- Holds a limit switch behind a metal wall, so that its lever reaches through a window to the carriage in front.
- Datum: the wall's back face, and the midpoint between two threaded M3 posts, 52 mm apart on a level line. Posts 4.2 mm across, 3 mm proud.
- Switch body 12.8 long, 6.5 deep, 5.8 high, centred on the posts' line. Two 2 mm holes, upright, 6.5 mm apart, nominally 5.1 mm behind the wall, take M2 screws from above into a tapped plate under the switch. The deck lies 7 mm below the posts' line.
- The switch must shift 10 mm each way along the wall, and 1.3 mm each way toward it and back. At its foremost it enters the window, which is 39 mm long and 6.6 mm high with round ends, and centred on the midpoint between the posts.
- Load: the lever's spring only.
- Set with a screwdriver from behind and above.
- Two a year.

There are two settings, so I give each its own slots. Along the wall, the whole holder slides on the posts: two slots 4.6 mm wide with 20 mm of travel. That makes it 81 mm long. Its tabs are 3.4 mm thick against 3 mm posts, so the screws clamp the tab and don't bottom on the post.

Toward the wall, the switch slides alone. It hangs under a 1.9 mm shelf with two slots for M2 screws, 2.6 mm of travel each. Two cheeks, 13.4 mm apart, guide the 12.8 mm body while it is set. Their 0.6 mm of play still lets it turn by about 6°. A cheek can't square it, being 0.3 mm away when the screws meet the sides of their 2.4 mm slots after 0.2 mm. So measure from the cheeks' rear edges to the back of the switch at both ends, and tighten its screws when the two depths agree. The space between them is open to the wall, which lets the body move forward into the window.

The spring load is small, so PETG is enough. It prints on the face that lies on the wall, and cheeks and shelf rise from there.

CAD program (OpenSCAD, mm):

```openscad
// Switch holder. Slides on two standoffs, with z = 0 on the back of the upright leg. The switch lies between two cheeks, under a slotted shelf.

$fn = 96;
eps = 0.01;

M2_CLEAR = 2.4;
BASE_T = 2;
WALL_Y = 15.5;  // inner face of the upright leg
BACK_Y = WALL_Y + BASE_T;
SWITCH_T = 5.8;
SWITCH_HOLES = 6.5;
SWITCH_Y = 22.6;
SWITCH_SETTING = 1.3;  // each way in the shelf's slots, set with no load on the carrier; the switching point is sold within 1.2
STROKE_SETTING = 20;  // each holder slides inward by so much, for a stroke of 170 to 210
WINDOW_L = 19 + STROKE_SETTING;
STANDOFF_EDGE = 6.5;  // from a window's end to the middle of a self-clinching standoff
HOLDER_HOLES = WINDOW_L + 2 * STANDOFF_EDGE;
HOLDER_L = HOLDER_HOLES + STROKE_SETTING + 9;
HOLDER_DEPTH = 9.2;
HOLDER_GAP = 13.4;
CHEEK_W = 3;
SHELF_T = 1.9;
STANDOFF_CLEAR = 4.6;
TAB_T = 3.4;
TAB_LOW = 4.8;

shelf = SWITCH_T / 2;
top = shelf + SHELF_T;

module rounded_rectangle(size, r) {
    offset(r = r) offset(delta = -r) square(size);
}

// along x, with the given distance between the centres of its ends
module slot(centres, width) {
    hull()
        for (side = [-1, 1])
            translate([side * centres / 2, 0]) circle(d = width);
}

module holder() {
    holder_w = HOLDER_GAP + 2 * CHEEK_W;

    difference() {
        union() {
            linear_extrude(TAB_T)
                translate([-HOLDER_L / 2, -TAB_LOW])
                    rounded_rectangle([HOLDER_L, TAB_LOW + top], 1);
            translate([-holder_w / 2, -TAB_LOW, 0])
                cube([holder_w, TAB_LOW + top, HOLDER_DEPTH]);
        }

        // room for the switch
        translate([-HOLDER_GAP / 2, -TAB_LOW - eps, -eps])
            cube([HOLDER_GAP, shelf + TAB_LOW + eps, HOLDER_DEPTH + 2 * eps]);

        // switch screws, through the shelf
        for (side = [-1, 1])
            translate([side * SWITCH_HOLES / 2, top + eps, SWITCH_Y - BACK_Y])
                rotate([90, 0, 0])
                    linear_extrude(SHELF_T + 2 * eps)
                        rotate(90) slot(2 * SWITCH_SETTING, M2_CLEAR);

        // standoffs, through the tabs
        for (side = [-1, 1])
            translate([side * HOLDER_HOLES / 2, 0, -eps])
                linear_extrude(TAB_T + 2 * eps)
                    slot(STROKE_SETTING, STANDOFF_CLEAR);
    }
}

holder();
```
